Encloses the connections of a 230/460 V pump motor; a separate lid closes it over a foam gasket. Datum: centre of its back; mm, sideways, up, outward.
- Motor frame behind: M4 threads in 8 mm bosses at (±22, 19), (±22, −22), (±7, −4) and (−9, −22), the last for the earth. The bosses stand 1.6 proud of the frame's pad; a 2 mm rubber gasket, 66 wide and reaching from −32 to 30 up, seals the back against it.
- Leads enter at (0, 18) through a grommet that snaps into a 12 mm hole.
- Terminal board: 40 × 25, centred at (0, −4), held by the two middle screws; its studs reach 22 off the box's floor, and their nuts need a spanner.
- 1/2 in conduit: a 22 mm hole, reached from below.
- A fan cover of 72 radius round the motor's axis, which lies 72.6 behind the back, starts 30.5 up. The lid must come off with it in place.
- Coolant splash; 3,000 a year.

A seamless cup keeps splashes out best, so the box is deep drawn from 1 mm DC01, struck again at the rim, then trimmed, pierced and painted. For painting, a plug with a 10 mm head is set in the earth hole from inside the box and keeps a circle there bare: paint left under the earth screw would rob the metal box of a sure earth. The screw's 9 mm washer covers all but a 0.5 mm ring of the bare steel, and that lies in the dry, behind the gaskets. The box is 74 mm square with 10 mm corners and a 6 mm radius round the back, easy on the sheet. The bend into the rim is only 1.5 mm inside, and a draw this deep would tear over it; the box is drawn over a radius of about 5 mm, and the second stroke sharpens the bend.

The mouth is cut on a slant of 21.5°. At the top the wall is only about 6 mm deep, so the upper studs stand out of the box, the lower ones end just inside its mouth, and a socket spanner gets at the nuts. At the bottom it is about 36 mm deep, room for the 22 mm conduit hole.

A rim 5 mm wide runs round the mouth for the gasket. At the top it ends in an upright tongue, 15 mm wide at its root and narrowing upward, on which the lid slides down; lifting the lid 4.5 mm frees it, clear of the fan cover. At the bottom an ear carries a 7.1 mm hole for a clinched M4 standoff, so a single screw closes the lid.

The model, in CadQuery:

```python
"""Terminal box."""

import math

import cadquery as cq

M4_CLEAR = 4.5
CLINCH_HOLE = 7.1
LEAD_Z = 458
BOX_W, BOX_H, BOX_D, BOX_T, BOX_CORNER, BOX_ROUND, BOX_BEND = 74, 74, 43.5, 1, 10, 6, 1.5
BOX_Z = 440
SPLIT_D = 21
SPLIT_ANGLE = 21.5
RIM_W = 5
EAR_REACH, LID_SCREW_Y = 51.5, -47.5
TONGUE_W = 16
TONGUE_L = 4.5
TONGUE_Z = 3.2
GROMMET_D = 12
ENTRY_D = 22
ENTRY_DEPTH = 20
BOARD_Y = -4
STUD_PITCH = 14
BOX_SCREWS, EARTH_AT = [(x, y) for y in (19, -22) for x in (-22, 22)], (-9, -22)  # no paint within 10 mm diameter round the earth hole, inside
STOOD = (True, True, False)
BOARD_SCREWS = [(s * STUD_PITCH / 2, BOARD_Y) for s in (-1, 1)]
PAD_HOLES = [*BOX_SCREWS, *BOARD_SCREWS, EARTH_AT]
SPLIT = cq.Plane(
    origin=(0, 0, SPLIT_D),
    xDir=(1, 0, 0),
    normal=(0, math.sin(math.radians(SPLIT_ANGLE)), math.cos(math.radians(SPLIT_ANGLE))),
)  # the joint face of the box
LID_SCREW = cq.Workplane(SPLIT).center(0, LID_SCREW_Y)
ENTRY = cq.Workplane("XZ", origin=(0, -BOX_H / 2, ENTRY_DEPTH))


def beside_split(offset):
    return cq.Workplane(SPLIT).workplane(offset=offset).box(3 * BOX_W, 3 * BOX_H, 100, centered=STOOD)


def cup(inset, floor, depth):
    """The drawn cup of the box, inset under its outer skin, from its floor toward the mouth."""
    outline = cq.Sketch().rect(BOX_W - 2 * inset, BOX_H - 2 * inset).vertices().fillet(BOX_CORNER - inset)
    return (
        cq.Workplane("XY", origin=(0, 0, floor))
        .placeSketch(outline)
        .extrude(depth)
        .faces("<Z")
        .edges()
        .fillet(BOX_ROUND - inset)
    )


def rim_of(part):
    """The edges at which a cup meets its slanted rim."""
    return part.faces(cq.selectors.DirectionSelector(SPLIT.zDir * -1)).val().innerWires()[0].Edges()


def box_form(inset):
    """All that lies on the inner side of the box's sheet, inset under its outer skin."""
    y, z = BOX_H / 2 + RIM_W, TONGUE_Z + inset
    form = cup(inset, inset, BOX_D).union(beside_split(inset - BOX_T))
    form = form.newObject(rim_of(form)).fillet(BOX_BEND + inset)
    form = form.cut(
        cq.Workplane("XY", origin=(0, y, z - 100)).box(4 * BOX_W, 2 * BOX_H, 100, centered=(True, False, False))
    )
    return (
        form.edges("|X")
        .edges(cq.selectors.NearestToPointSelector((0, y, z)))
        .fillet(2 * BOX_T - inset)  # the tongue's knee
    )


def rim_outline(grow=0):
    """Rim and ear, seen square to the back of the box."""
    x, y = BOX_W / 2 + RIM_W + grow, BOX_H / 2 + RIM_W + grow
    return [
        (x, y, BOX_CORNER + RIM_W + grow),
        (-x, y, BOX_CORNER + RIM_W + grow),
        (-x, -y, BOX_CORNER + RIM_W + grow),
        (-12, -y, 4),
        (-7, -EAR_REACH, 4),
        (7, -EAR_REACH, 4),
        (12, -y, 4),
        (x, -y, BOX_CORNER + RIM_W + grow),
    ]


def outline_face(corners):
    points = [p[:2] for p in corners]
    face = cq.Sketch().polygon([*points, points[0]])
    for x, y, round_ in corners:
        face = face.reset().vertices(cq.selectors.NearestToPointSelector((x, y, 0))).fillet(round_)
    return face.reset()


x, y = TONGUE_W / 2, BOX_H / 2 + RIM_W
rim = cq.Workplane("XY").placeSketch(outline_face(rim_outline())).extrude(BOX_D)
tongue = (
    cq.Workplane("XY")
    .placeSketch(outline_face([(x, y - 2, 1), (x - 2, y + TONGUE_L, 2), (2 - x, y + TONGUE_L, 2), (-x, y - 2, 1)]))
    .extrude(BOX_D)
)  # hooks the lid

box = (
    box_form(0)
    .cut(box_form(BOX_T))
    .intersect(rim.union(tongue))
    .cut(cq.Workplane("XY").pushPoints(PAD_HOLES).circle(M4_CLEAR / 2).extrude(3, both=True))
    .cut(cq.Workplane("XY").center(0, LEAD_Z - BOX_Z).circle(GROMMET_D / 2).extrude(3, both=True))
    .cut(ENTRY.circle(ENTRY_D / 2).extrude(3, both=True))
    .cut(LID_SCREW.circle(CLINCH_HOLE / 2).extrude(3, both=True))
)

result = box
```
